A robot's wrist is held in a fork. On one side a reducer carries it and fixes it sideways; this piece is the pivot on the other. A drive shaft runs through it. Take z outward from the wrist's centre, along the pivot axis.

- Wrist body: bore Ø46, face at z = 38, six M4 threads on Ø59. Grease behind it must not get out.
- Fork: a 40 × 52 × 7 ball bearing at z = 49 to 56. The wrist must be free to shift 1.5 mm along the axis.
- Drive shaft: 6902 bearings (28 mm outside) at z = 30 to 37 and 54 to 61. A gear pushes the shaft outward. An 18 × 30 × 7 lip seal ends at z = 69.5; a pulley starts at 70.

Round the wrist's face there is a Ø72 bore, and the next part begins at z = 48. In a hard stop the pivot takes about 5 kN across the axis. Quantity: 300 a year.

All the working surfaces are round and share one axis, so the piece is turned from C45 bar and then drilled. Strength doesn't decide its size: 5 kN acting 10.5 mm from the flange bends it by 53 N m, which is under 10 MPa.

A Ø45.96 spigot with an O-ring groove centres it in the wrist and holds the grease. The flange is Ø68 and 4 mm thick, so M4 cap heads end at z = 46, 2 mm short of the next part. A 5 mm flange would leave 1 mm, which is 0.5 mm too little: when the wrist shifts outward, the heads would strike before it has gone its 1.5 mm.

The journal is Ø39.98, a sliding fit in the support bearing, and its shoulder stops at z = 47.5 to give the 1.5 mm of float.

Inside, the first bearing is pressed into Ø27.98 against a shoulder at z = 37, which takes the gear's thrust. The second slides in Ø28.02 and stands 0.2 mm clear of its shoulder, so the two can't fight when the shaft warms. The seal's seat follows at the outer end.

The part in build123d (millimetres):

```python
"""Trunnion."""

import math
from collections import namedtuple
from build123d import *

X, Y, Z, ORIGIN = Vector(1, 0, 0), Vector(0, 1, 0), Vector(0, 0, 1), Vector(0, 0, 0)
LEAD_IN = 0.6
PLAY = 0.04
PITCH = {3: 0.5, 4: 0.7, 5: 0.8, 6: 1, 8: 1.25, 10: 1.5, 12: 1.75, 16: 2}
CLEAR = {3: 3.4, 4: 4.5, 5: 5.5, 6: 6.6, 8: 9, 10: 11, 12: 13.5, 16: 18}
TAP_DRILL = {3: 2.5, 4: 3.3, 5: 4.2, 6: 5, 8: 6.8, 10: 8.5, 12: 10.2, 16: 14}
SINK = {3: 6.5, 4: 8, 5: 10, 6: 11, 8: 15, 10: 18, 12: 20}
DRILL_POINT, JIG_POINT = 140, 118
LARGEST_BORED, MILLED_OVER = 100, 0.04  # larger seats are milled, and aimed at the middle of H8
Motor = namedtuple("Motor", "square flange body brake length spigot spigot_h circle screw shaft shaft_l key_l cap")
MOTOR_400 = Motor(60, 7, 68, 110, 137, 50, 3, 70, 5, 14, 30, 10, 58)
Bearing = namedtuple("Bearing", "bore outside width land")
B6902 = Bearing(15, 28, 7, 19.2)
B6808 = Bearing(40, 52, 7, 43.8)
SEAL_18 = (18, 30, 7)
MITRE_BACK = 28
Seat = namedtuple("Seat", "note way floor d depth fit inner", defaults=(False, 0))  # round pocket or ring face
Holes = namedtuple("Holes", "note way mouths d depth tapped through sink jig cone reamed", defaults=(False, True, 0, False, 0, False))  # sink: (screw, depth) of a counterbore; cone: across a countersink


def facing(way, at=ORIGIN):
    """The plane at a point whose z looks along way."""
    across = Y if abs(way.X) > 0.7 else X
    return Plane(at, x_dir=across - way * across.dot(way), z_dir=way)


def polar(r, angle, z=0):
    return Vector(r * math.cos(math.radians(angle)), r * math.sin(math.radians(angle)), z)


def evenly(count, first=0):
    return [first + k * 360 / count for k in range(count)]


def circle(place, d, angles, z=0):
    """The points of a bolt circle about a place's z."""
    return [(place * Pos(polar(d / 2, a, z))).position for a in angles]


def corners(points):
    """The corner circles (x, y, radius; negative where hollow) of an anticlockwise polygon of (x, y, radius)."""
    circles = []
    for a, b, c in zip(points[-1:] + points[:-1], points, points[1:] + points[:1]):
        p, r = Vector(b[:2]), b[2] if len(b) > 2 else 0
        u, v = (Vector(a[:2]) - p).normalized(), (Vector(c[:2]) - p).normalized()
        centre = p + (u + v).normalized() * r / math.sin(math.radians(u.get_angle(v)) / 2) if r else p
        circles.append((centre.X, centre.Y, r if v.cross(u).Z > 0 else -r))
    return circles


def box(x0, x1, y0, y1, r):
    return corners([(x0, y0, r), (x1, y0, r), (x1, y1, r), (x0, y1, r)])


def runs(circles, inset=0):
    """The straight runs (from, to, outward normal) of a cord laid anticlockwise round circles."""
    found = []
    for a, b in zip(circles, circles[1:] + circles[:1]):
        p, q = Vector(a[:2]), Vector(b[:2])
        angle = math.atan2(q.Y - p.Y, q.X - p.X) - math.acos((a[2] - b[2]) / (q - p).length)
        out = Vector(math.cos(angle), math.sin(angle))
        found.append((p + out * (a[2] - inset), q + out * (b[2] - inset), out))
    return found


def outline(circles, inset=0):
    lines, edges = runs(circles, inset), []
    for (p, q, out), (after, _, _) in zip(lines, lines[1:] + lines[:1]):
        edges.append(Edge.make_line(p, q))
        if (after - q).length > 1e-6:
            edges.append(Edge.make_tangent_arc(q, Z.cross(out), after))
    return Wire(edges)


def prism(circles, plane, low, high, inset=0):
    return Solid.extrude(plane.offset(low) * Face(outline(circles, inset)), plane.z_dir * (high - low))


def spun(profile, way=Z, at=ORIGIN):
    """A solid of revolution from (radius, height, corner radius) points."""
    area = sum(a[0] * b[1] - b[0] * a[1] for a, b in zip(profile, profile[1:] + profile[:1]))
    section = Plane.XZ * Face(outline(corners(profile if area > 0 else profile[::-1])))
    return facing(way, at) * Solid.revolve(section, 360, Axis.Z)


def rod(d, low, high, way=Z, at=ORIGIN, bore=0):
    return spun([(bore / 2, low), (d / 2, low), (d / 2, high), (bore / 2, high)], way, at)


def hole_profile(f):
    point = lambda d: d / 2 / math.tan(math.radians((JIG_POINT if f.jig else DRILL_POINT) / 2))
    top = [(0, 0.5), (SINK[f.sink[0]] / 2, 0.5), (SINK[f.sink[0]] / 2, -f.sink[1]), (f.d / 2, -f.sink[1])] if f.sink else [(0, 0.5), (f.d / 2, 0.5)]
    if f.cone:
        top = [(0, 0), (f.cone / 2, 0), (f.d / 2, (f.d - f.cone) / 2)]
    if f.tapped:
        core, deep = TAP_DRILL[f.d], drilled_depth(f)
        return top + [(f.d / 2, -tapped_depth(f)), (core / 2, -tapped_depth(f)), (core / 2, -deep), (0, -deep - point(core))]
    return top + [(f.d / 2, -drilled_depth(f)), (0, -drilled_depth(f) - point(f.d))]


def tapped_depth(f):
    return f.depth + 2 * PITCH[f.d] * f.through


def drilled_depth(f):
    return tapped_depth(f) + 2.5 * PITCH[f.d] if f.tapped else f.depth + 0.5 * f.through + 1.5 * f.reamed


def seat_radius(f):
    return (f.d + MILLED_OVER * (f.fit and f.d > LARGEST_BORED)) / 2


def machine(features):
    """Cuts seats, pockets, faces and holes out of the part that is being built."""
    for f in features:
        if isinstance(f, Seat):
            r = seat_radius(f)
            mouth = [(r, f.depth - LEAD_IN), (r + LEAD_IN, f.depth)] if f.fit else [(r, f.depth)]
            tools = [spun([(f.inner / 2, 0), (r, 0), *mouth, (f.inner / 2, f.depth)], f.way, f.floor)]
        elif isinstance(f, Holes):
            tools = [spun(hole_profile(f), f.way, p) for p in f.mouths]
        else:
            tools = [prism(box(-f.w / 2, f.w / 2, -f.h / 2, f.h / 2, f.r), facing(f.way, f.floor), 0, f.depth)]
        add(tools, mode=Mode.SUBTRACT)


SIX = evenly(6, 30)
LEDGE_Y = 52
WRIST_HALF = 38
CHAMBER = 46
TRUNNION_CIRCLE = 59
Turning = namedtuple("Turning", "start outside bore orings", defaults=((),))  # orings: (spigot, z of the groove's middle)
BREAK, SPIGOT_GROOVE = 0.4, 3


def oring_bore(spigot):
    return round(spigot - 3.2)


def stepped(start, steps, side):
    """The (radius, z) line along steps, with every corner that stands out broken. side: 1 outside, -1 in a bore."""
    line, z = [], start
    for k, (d, end) in enumerate(steps):
        r = d / 2
        before, after = (steps[j][0] / 2 if 0 <= j < len(steps) else r - side * 9 for j in (k - 1, k + 1))
        rises = [side * (r - other) * (end - z > 1.2 and r > least) for other, least in ((before, 4), (after, 0))]
        low, high = (max(rise, 0) if rise < 1 else BREAK for rise in rises)
        line += [(r - side * low, z), (r, z + low), (r, end - high), (r - side * high, end)]
        z = end
    line = [(round(r, 4), z) for r, z in line]
    return [p for p, before in zip(line, [None] + line) if p != before]


def turn(t):
    """Revolves a turning in the part that is being built."""
    bore = stepped(t.start, t.bore or [(0, t.outside[-1][1])], -1)
    with BuildSketch(Plane.XZ, mode=Mode.PRIVATE) as section:
        Polygon(*stepped(t.start, t.outside, 1), *bore[::-1], align=None)
    revolve(Plane.XZ * section.sketch_local, Axis.Z)
    for spigot, z in t.orings:
        add(rod(spigot + 1, z - SPIGOT_GROOVE / 2, z + SPIGOT_GROOVE / 2, bore=oring_bore(spigot)), mode=Mode.SUBTRACT)


PULLEY_HUB = 6
PULLEY_L = 18
PULLEY_ON_MOTOR = MOTOR_400.shaft_l - PULLEY_L  # flush with the end of the plain shaft, where its set screw locks it
PULLEY_Y = LEDGE_Y + PULLEY_ON_MOTOR
INNER_BEARING = MITRE_BACK + 2
SPACER_L = 3
TIGHT, SLIP, FLOAT = 0.02, 0.02, 0.2
SEAT_6902, SLIDING_6902 = B6902.outside - TIGHT, B6902.outside + SLIP
OUTER_BEARING = PULLEY_Y - SPACER_L - B6902.width
SEAL_END = PULLEY_Y + PULLEY_HUB - 0.5  # a lip seal here parts the grease of each wrist shaft from its belt
SEAL_FLOOR = SEAL_END - SEAL_18[2]
BEARING_LIP, TRUNNION_FLANGE, SUPPORT_BEARING = 24, WRIST_HALF + 4, 49  # the heads of the flange's screws stand 2 short of the next part, more than the float
SUPPORT_FLOAT = 1.5  # the J5 reducer alone holds the wrist along its axis: the support bearing's inner ring slides on the trunnion
TRUNNION = Turning(MITRE_BACK + 1, [(CHAMBER - PLAY, WRIST_HALF), (68, TRUNNION_FLANGE), (43.5, SUPPORT_BEARING - SUPPORT_FLOAT), (B6808.bore - SLIP, SEAL_END)],
                   [(SEAT_6902, INNER_BEARING + B6902.width), (BEARING_LIP, OUTER_BEARING - FLOAT), (SLIDING_6902, SEAL_FLOOR), (SEAL_18[1], SEAL_END)], [(CHAMBER, WRIST_HALF - 4)])
TRUNNION_BOLTS = Holes("screws", Z, circle(Pos(), TRUNNION_CIRCLE, SIX, TRUNNION_FLANGE), CLEAR[4], TRUNNION_FLANGE - WRIST_HALF)


def drilled(turning, *holes):
    with BuildPart() as part:
        turn(turning)
        machine(holes)
    return part.part


result = drilled(TRUNNION, TRUNNION_BOLTS)
```
